- Thumb-side half of a toy robot's left hand, the side that faces the body. The hand holds a toy blaster, 25 g, by its grip, and a child pushes that in and pulls it out.
- Datum: middle of the grip; x outward from the body, y backward, z up the arm. The halves meet at x = 0.
- Other half: pins of 2.4 mm, 2.5 long, at y = ±7.5, z = 8.
- Grip: 10.8 mm thick in x, 10.14 high at y = 0, narrowing backward by 1.2° a side. It enters from the front and must wedge.
- Forearm: an opening centred on x = 3, 10.4 mm in x by 12.2 in y, through a wall at z 15.5 to 17.4. A rib above it begins at z = 20. The hand must not pull out or turn.
- Number needed: 100,000 a year.

A hand in two halves lets the socket be moulded without a long core. This half is ABS with walls of about 1.7 mm, pulled toward the body, and glued to its partner. Two bored posts take the pins and line up the socket.

The socket is 5.5 mm deep here and 10.08 mm high at the middle, with the grip's taper of 1.2° a side. The grip is 0.06 mm higher, so it wedges about 1.5 mm before its nominal place and comes out with a pull.

The thumb crosses the socket near the front and keeps the grip in. Behind it the side is open between thumb and fingertips, as in a real grasp. Four fingers, 8.4 mm apart, curl in from below.

The wrist lies mostly in the other half. This one adds 2 mm of it, with a flange 16.6 mm long in y, from z = 17.8 to 19.7, which the forearm traps between wall and rib.

CAD program (FreeCAD, mm):

```python
"""Left fist inner. Here z is counted from the elbow: the middle of the grip, the brief's datum, lies at z = -71. x and y are as in the brief."""

import math
import FreeCAD as App
import Part
from FreeCAD import Vector

DRAFT = 1.5
RIB_DRAFT = 0.6
DOWEL_D = 2.4  # moulded locating pins
WRIST_X, WRIST_Z, GRIP_Z, SOCKET = 3, -55.5, -71, (11, 10)
GRIP_TAPER = 1.2  # degrees a side: the blaster is pushed in until it wedges, 5 sooner or later for 0.2 of scatter
RIGHT = Vector(-1, 0, 0)


def tan(degrees):
    return math.tan(math.radians(degrees))


def polar(centre, radius, degrees):
    return centre[0] + radius * math.cos(math.radians(degrees)), centre[1] + radius * math.sin(math.radians(degrees))


def spot(u, v, w):
    return Vector(RIGHT.x * w, u, v)


def oblong(u0, u1, v0, v1):
    return [(u0, v0), (u1, v0), (u1, v1), (u0, v1)]


def stroke(a, b, width):
    way = math.degrees(math.atan2(b[1] - a[1], b[0] - a[0]))
    return [polar(p, width / 2, way + turn) for p, turn in ((a, -90), (b, -90), (b, 90), (a, 90))]


def inset(outline, by):
    sides = list(zip(outline, outline[1:] + outline[:1]))
    sense = math.copysign(1, sum(a[0] * b[1] - a[1] * b[0] for a, b in sides))
    normals = [(sense * (a[1] - b[1]) / math.dist(a, b), sense * (b[0] - a[0]) / math.dist(a, b)) for a, b in sides]
    return [tuple(p[k] + by * (m[k] + n[k]) / (1 + m[0] * n[0] + m[1] * n[1]) for k in (0, 1)) for p, m, n in zip(outline, normals[-1:] + normals, normals)]


def blends(lengths, radii):
    """A polygon as straights and rounded corners; each point is (side, share of that side)."""
    count, shares, out = len(lengths), [], []
    for k, length in enumerate(lengths):
        a, b = (min(r / length, 1) for r in (radii[k], radii[(k + 1) % len(radii)]))
        shares.append((a / (a + b),) * 2 if a + b > 0.85 else (a, 1 - b))
    for k, (a, b) in enumerate(shares):
        if radii[k]:
            out.append([((k - 1) % count, shares[k - 1][1]), (k, 0), (k, a)])
        if b > a:
            out.append([(k, a), (k, b)])
    return out


def hull(net, across, along):
    """The solid round a cage of rows of points, its corners blended."""
    count = len(net[0])
    us = blends([sum((row[(j + 1) % count] - row[j]).Length for row in net) / len(net) for j in range(count)], across)
    vs = blends([sum((b[j] - a[j]).Length for j in range(count)) / count for a, b in zip(net, net[1:])], along)

    def at(v, u):
        a, b = (row[u[0]] * (1 - u[1]) + row[(u[0] + 1) % count] * u[1] for row in net[v[0]:v[0] + 2])
        return a * (1 - v[1]) + b * v[1]

    def edge(points):
        if len(points) == 2:
            return Part.makeLine(*points)
        curve = Part.BezierCurve()
        curve.setPoles(points)
        return curve.toShape()

    def patch(p):
        if len(p) == len(p[0]) == 2:
            normal = (p[0][1] - p[0][0]).cross(p[1][0] - p[0][0])
            if abs(normal.dot(p[1][1] - p[0][0])) < 1e-8 * normal.Length:
                return Part.Face(Part.makePolygon([p[0][0], p[0][1], p[1][1], p[1][0], p[0][0]]))
        surface = Part.BezierSurface()
        surface.increase(len(p) - 1, len(p[0]) - 1)
        for i, row in enumerate(p, 1):
            for j, point in enumerate(row, 1):
                surface.setPole(i, j, point)
        return surface.toShape()

    faces = [patch([[at(v, u) for u in su] for v in sv]) for sv in vs for su in us]
    faces += [Part.Face(Part.Wire([edge([at(v, u) for u in su]) for su in us])) for v in (vs[0][0], vs[-1][-1])]
    shell = Part.makeShell(faces)
    shell.sewShape()
    return Part.makeSolid(shell)


def stack(levels, corner=0, edge=0, wall=0, draft=DRAFT):
    """A body through levels (w, outline, blend) along the pull; a number for an outline sets the last one in by so much. With wall: the room inside."""
    net, blend = [], []
    foot = levels[0][0]
    for k, (w, shape, *r) in enumerate(levels):
        outline = shape if isinstance(shape, list) else inset(outline, shape)
        drop = 0 if not wall else wall if k else 1
        points = inset(outline, 0.9 * wall + (w - foot) * tan(draft))
        net.append([spot(*p, w - drop) for p in points])
        blend.append(r[0] if r else 0)
    if edge and not wall:
        net.append([spot(*p, w) for p in inset(points, edge)])
        blend[-1:] = edge * 1.5, 0
    return hull(net, [corner] * len(outline), blend)


def slab(outline, w0, w1, draft=DRAFT):
    return stack([(w0, outline), (w1, 0)], draft=draft)


def rib(u0, u1, v0, v1, w0=-2, w1=40):
    """A rib that stands on the inside of a shell and ends at w0."""
    return slab(oblong(u0, u1, v0, v1), w0, w1, draft=-RIB_DRAFT)


def turned(at, profile):
    """A round along the pull from its profile of (radius, w)."""
    points = [spot(at[0] + r, at[1], w) for r, w in profile]
    face = Part.Face(Part.makePolygon(points + points[:1]))
    return face.revolve(spot(*at, 0), RIGHT, 360)


def web(at, towards, width, reach=7):
    """Fills the slit between a boss and the wall beside it."""
    return slab(stroke(polar(at, 1.4, towards), polar(at, reach, towards), width), -2, 30, draft=-RIB_DRAFT)


def dowel_posts(places):
    return [turned(p, [(DOWEL_D / 2 + 0.09, -2), (2.3, -2), (2.7, 36), (DOWEL_D / 2 - 0.3, 36)]) for p in places]


FINGERS = [-12.6, -4.2, 4.2, 12.6]
FIST_DOWELS = [(-7.5, GRIP_Z + 8), (7.5, GRIP_Z + 8)]


def tapered(y0, y1, grow):
    """The outline of socket and grip, which narrow toward the back."""
    return [(y, GRIP_Z + s * (SOCKET[1] / 2 + grow - y * tan(GRIP_TAPER))) for y, s in ((y0, -1), (y1, -1), (y1, 1), (y0, 1))]


def fist_half():
    """The thumb's side; the middle of the socket is at z = GRIP_Z."""
    wide, high = SOCKET[0] / 2, SOCKET[1] / 2
    palm = [(-17, GRIP_Z - 11), (17, GRIP_Z - 11), (17, GRIP_Z + 6), (11, WRIST_Z - 0.4), (-11, WRIST_Z - 0.4), (-17, GRIP_Z + 8)]
    forms = [([(0, palm), (7, 0), (9, 2.5)], 3, 1)]
    forms += [([(0, oblong(y - 4.6, y + 4.6, GRIP_Z - 15.3, GRIP_Z - 3)), (7.5, 0, 3), (12.3, oblong(y - 3.6, y + 3.6, GRIP_Z - 11, GRIP_Z - 3.4))], 3, 1.5) for y in FINGERS]
    forms.append(([(0, [(-19, GRIP_Z - 6.9), (-9.5, GRIP_Z - 6.9), (-4, GRIP_Z + 13.5), (-13, GRIP_Z + 13.5), (-19, GRIP_Z + 6)]), (10, 0, 3), (14.3, 2)], 3, 1))  # thumb
    x = WRIST_X * RIGHT.x

    bodies = [stack(levels, corner, edge) for levels, corner, edge in forms]
    skin = bodies[0].fuse(bodies[1:]).removeSplitter()
    skin = skin.fuse([slab(oblong(-6, 6, WRIST_Z - 2, WRIST_Z + 3), 0, 5 + x, draft=0.6), slab(oblong(-8.3, 8.3, WRIST_Z + 2.3, WRIST_Z + 4.2), 0, 5 + x, draft=0.6)]).removeSplitter()  # wrist and its flange

    # the hollow, with its ribs and bosses
    hollows = [stack(levels, corner, wall=1.7) for levels, corner, _ in forms]
    room = hollows[0].fuse(hollows[1:]).removeSplitter()
    walls = tapered(-22, 22, 0.7)
    inner = [slab(stroke(*ends, 1.6), -2, 40, draft=-RIB_DRAFT) for ends in (walls[:2], walls[2:])]  # walls of the socket
    inner.append(rib(-9.7, -7.7, GRIP_Z - high - 0.5, GRIP_Z + high + 0.5))
    inner += dowel_posts(FIST_DOWELS)
    inner += [web(p, 270, 2.4, 2.4) for p in FIST_DOWELS]
    room = room.cut(inner).removeSplitter()

    openings = [slab(tapered(-21, 21, 0.05), -1, wide, draft=0.6), slab(oblong(-4.2, 4.2, WRIST_Z - 4, WRIST_Z + 5), -1, max(3.4 + x, 0.4))]
    openings.append(slab(tapered(-8, 21, -0.1), 4, 16, draft=0.6))  # open between thumb and finger tips
    return skin.cut([*room.Solids, *openings]).removeSplitter()


result = fist_half()
Part.show(result)
```
